Each of the two blades on a helicopter's tail rotor needs a holder that turns about the blade's long axis, from −9° to +25°, while it carries roughly 1.2 kN of pull at 5,785 rpm. All distances run outward from the rotor shaft's axis: a 6 mm hub journal from 9 to 29 mm, with a 6 × 13 × 5 mm ball bearing at each end and a 6 × 12 × 4.5 mm thrust bearing just inside the outer one; a 5 mm blade screw at 48 mm, through bushes 13.2 mm high and 16 mm wide; and a control ball with an M2.5 screw, seated at 9 mm out and facing the shaft, 16 mm beside the blade's axis and turned 8° from the blade's plane. It meets spray and dust, and 300 are needed a year.

Bearings, fork and control horn share one body of 7075-T6, so no joint inside it carries the pull. It is milled from a block in four set-ups and black anodised.

The barrel is 22 mm across and runs from 9 to 56 mm. One bearing seat opens inward, and the other bore opens outward from 19.5 mm. The 5.5 mm shoulder left between them bears on the thrust bearing and takes the blade's pull.

From 35 mm outward a 13.2 mm slot forms the fork. It is slightly wider than the 13 mm bore, so the bore leaves no groove and the cheeks clamp the bushes on flat faces. Outer flats 20 mm apart give the screw's head and nut a square seat. Each cheek is 3.4 mm thick; beside the screw hole the two have 62 mm² left, so 1.2 kN gives 19 MPa.

The horn is 6 mm wide and 7 mm thick, with its M2.5 thread 16 mm from the axis at the 8° lean.

The model, in CadQuery:

```python
"""Tail grip."""

import math
import cadquery as cq

BEARINGS = {"686": (6, 13, 5)}
THRUST_BEARINGS = {"F6-12M": (6, 12, 4.5)}
LEAD_IN = 0.4
SNUG = 0.01
TAIL_PITCH = 8
YOKE_R = 16
TAIL_GRIP_IN = 9
TAIL_GRIP_OUT = 56
TAIL_GRIP_D = 22
TAIL_FORK_IN = 35
TAIL_FORK_H = 20
TAIL_SLOT = 13.2
TAIL_BOLT = 48
TAIL_BOLT_D = 5
TAIL_JOURNAL = 29


def oblong(xs, zs, radius):
    """A cutter across the grip, its inner corners rounded."""
    return (
        cq.Workplane("XZ")
        .center((xs[0] + xs[1]) / 2, (zs[0] + zs[1]) / 2)
        .rect(xs[1] - xs[0], abs(zs[1] - zs[0]))
        .extrude(TAIL_GRIP_D, both=True)
        .edges("|Y")
        .edges("<X")
        .fillet(radius)
    )


TAIL_THRUST = TAIL_JOURNAL - BEARINGS["686"][2] - THRUST_BEARINGS["F6-12M"][2]

outside, width = BEARINGS["686"][1] - SNUG, BEARINGS["686"][2]
yoke_y = -YOKE_R * math.cos(math.radians(TAIL_PITCH))
yoke_z = -YOKE_R * math.sin(math.radians(TAIL_PITCH))
inner_end = cq.Workplane("YZ", origin=(TAIL_GRIP_IN, 0, 0))

# The pitch arm, with its hollow corners rounded for the cutter
arm = (
    inner_end.circle(TAIL_GRIP_D / 2)
    .extrude(7)
    .union(inner_end.center(yoke_y / 2, yoke_z / 2).slot2D(YOKE_R + 6, 6, TAIL_PITCH).extrude(7))
    .edges("|X")
    .edges(cq.selectors.BoxSelector((TAIL_GRIP_IN - 1, -12, -6), (TAIL_GRIP_IN + 8, -9, 3)))
    .fillet(3.5)
)
grip = inner_end.circle(TAIL_GRIP_D / 2).extrude(TAIL_GRIP_OUT - TAIL_GRIP_IN).union(arm)

# Bearing seat with a lead-in, shoulder, and thrust bearing bore
bore = (
    cq.Workplane("XY")
    .polyline([
        (TAIL_GRIP_IN, 0),
        (TAIL_GRIP_IN, outside / 2 + LEAD_IN),
        (TAIL_GRIP_IN + LEAD_IN, outside / 2),
        (TAIL_GRIP_IN + width, outside / 2),
        (TAIL_GRIP_IN + width, 8.5 / 2),
        (TAIL_THRUST, 8.5 / 2),
        (TAIL_THRUST, outside / 2),
        (TAIL_GRIP_OUT + 5, outside / 2),
        (TAIL_GRIP_OUT + 5, 0),
    ])
    .close()
    .revolve(360, (0, 0, 0), (1, 0, 0))
)
grip = grip.cut(bore)

# Fork
grip = grip.cut(oblong((TAIL_FORK_IN, TAIL_GRIP_OUT + 5), (-TAIL_SLOT / 2, TAIL_SLOT / 2), 2.2))
for s in (-1, 1):
    grip = grip.cut(oblong((TAIL_FORK_IN, TAIL_GRIP_OUT + 5), (s * TAIL_FORK_H / 2, s * TAIL_GRIP_D), 2.2))

# Blade bolt and pitch link holes
grip = grip.cut(
    cq.Workplane("XY", origin=(TAIL_BOLT, 0, -TAIL_FORK_H / 2)).circle(TAIL_BOLT_D / 2).extrude(TAIL_FORK_H)
)
grip = grip.cut(inner_end.center(yoke_y, yoke_z).circle(2.5 / 2).extrude(7))

result = grip
```
